Four fingers of a powered therapy glove each need a holder for the fingertip. The drive lies on the finger's back; the holder passes its pull to the finger.

- The holder hangs under a cloth back 28 mm wide, whose end is rounded with 12.5 mm corners. It joins the back along that edge.
- From the back's end, the finger's middle joint is 61 mm away and must stay free.
- Fingertips are about 60 mm round, and often stiff or swollen.
- Straightening needs 0.13 N m about the middle joint, which is about 4 N in the middle of the holder.
- No seam may lie under the pad of the finger.
- The end joint, 34 mm from the back's end, bends inside it.
- 120,000 are needed a year.

With no seam allowed under the finger pad, the pocket is formed in one piece over a fingertip last, from 1.5 mm stretch neoprene. A pocket sewn from flat cloth would need a seam or darts round the tip.

It is 54 mm long overall, which covers the end joint and stops about 7 mm short of the middle one. Inside it is up to 19 mm wide and 17 mm deep, about 63 mm round with the back closing it. A 60 mm finger slips in unstretched, and a swollen one stretches the cloth. The 4 N pull is spread over most of the pocket's length.

The rim turns out into a flat flange that follows the back's 28 mm outline and its 12.5 mm corners. About 3 mm of it lies flat along the sides, enough for an edge seam 2 mm in. The sides lean 3 degrees and widen toward the rim, so the pocket comes off its last.

The part in FreeCAD (millimetres):

```python
"""Pocket. Drawn upside down: the back's underside lies on z = 0, and the finger's pad toward +z. The back's end is at x = 54."""

import math
import FreeCAD as App
import Part
from FreeCAD import Vector

POCKET_T = 1.5
FINGER_W = 28
TIP_FLAT = 3
FINGER_ROOM = (21, 18.5, 54)
FLANGE_R = 1.7  # where a pocket turns out to its flange


def outline(points):
    """A face through corners (x, y) or (x, y, radius)."""
    corners = []
    for before, point, after in zip([points[-1], *points[:-1]], points, [*points[1:], points[0]]):
        corner = Vector(*point[:2])
        if not point[2:]:
            corners.append([corner])
            continue
        radius = point[2]
        u = (Vector(*before[:2]) - corner).normalize()
        v = (Vector(*after[:2]) - corner).normalize()
        half = u.getAngle(v) / 2
        reach = radius / math.tan(half)
        middle = corner + (u + v).normalize() * (radius / math.sin(half) - radius)
        corners.append([corner + u * reach, middle, corner + v * reach])
    edges = []
    for corner, following in zip(corners, [*corners[1:], corners[0]]):
        if len(corner) == 3:
            edges.append(Part.Arc(*corner).toShape())
        edges.append(Part.LineSegment(corner[-1], following[0]).toShape())
    return Part.Face(Part.Wire(edges))


def lean(height, angle):
    return height * math.tan(math.radians(angle))


def cut_cloth(pattern, t):
    return outline(pattern).extrude(Vector(0, 0, t))


def tip_corners(end, width):
    return [(end, side * width / 2, (width - TIP_FLAT) / 2) for side in (1, -1)]


def finger_last(room, width, inset=0, past=0):
    """The fingertip that a pocket is shaped over: its rim on z = 0, its mouth at x = 0. Where it runs on past the rim, it flares to the flange."""
    r, straight, length = room[0] / 2 - inset, room[1] - room[0] / 2, room[2] - width / 2
    rim = r + lean(straight, 3)
    foot = [(rim + FLANGE_R + 0.2, -past), (rim + FLANGE_R + 0.2, 0), (rim, 0, FLANGE_R)] if past else [(rim, 0)]
    section = outline([(0, -past), *foot, (r - lean(r, 3), straight + r, r - 0.5), (0, straight + r)])
    # the profile's x runs along y, and its y along z
    section.Placement = App.Placement(Vector(length, 0, 0), App.Rotation(Vector(1, 1, 1), 120))
    tip = section.revolve(Vector(length, 0, 0), Vector(0, 0, -1), 180)
    side = section.extrude(Vector(-(length + past), 0, 0))
    return tip.multiFuse([side, side.mirror(Vector(0, 0, 0), Vector(0, 1, 0))]).removeSplitter()


def flange_pattern(room, width, inset=0, past=0):
    return [(-past, width / 2 - inset), *tip_corners(room[2] - inset, width - 2 * inset), (-past, inset - width / 2)]


room = FINGER_ROOM
width = FINGER_W

cloth = finger_last(room, width).fuse(cut_cloth(flange_pattern(room, width), POCKET_T)).removeSplitter()
cloth = cloth.cut(finger_last(room, width, POCKET_T, 1)).removeSplitter()

result = cloth
Part.show(result)
```
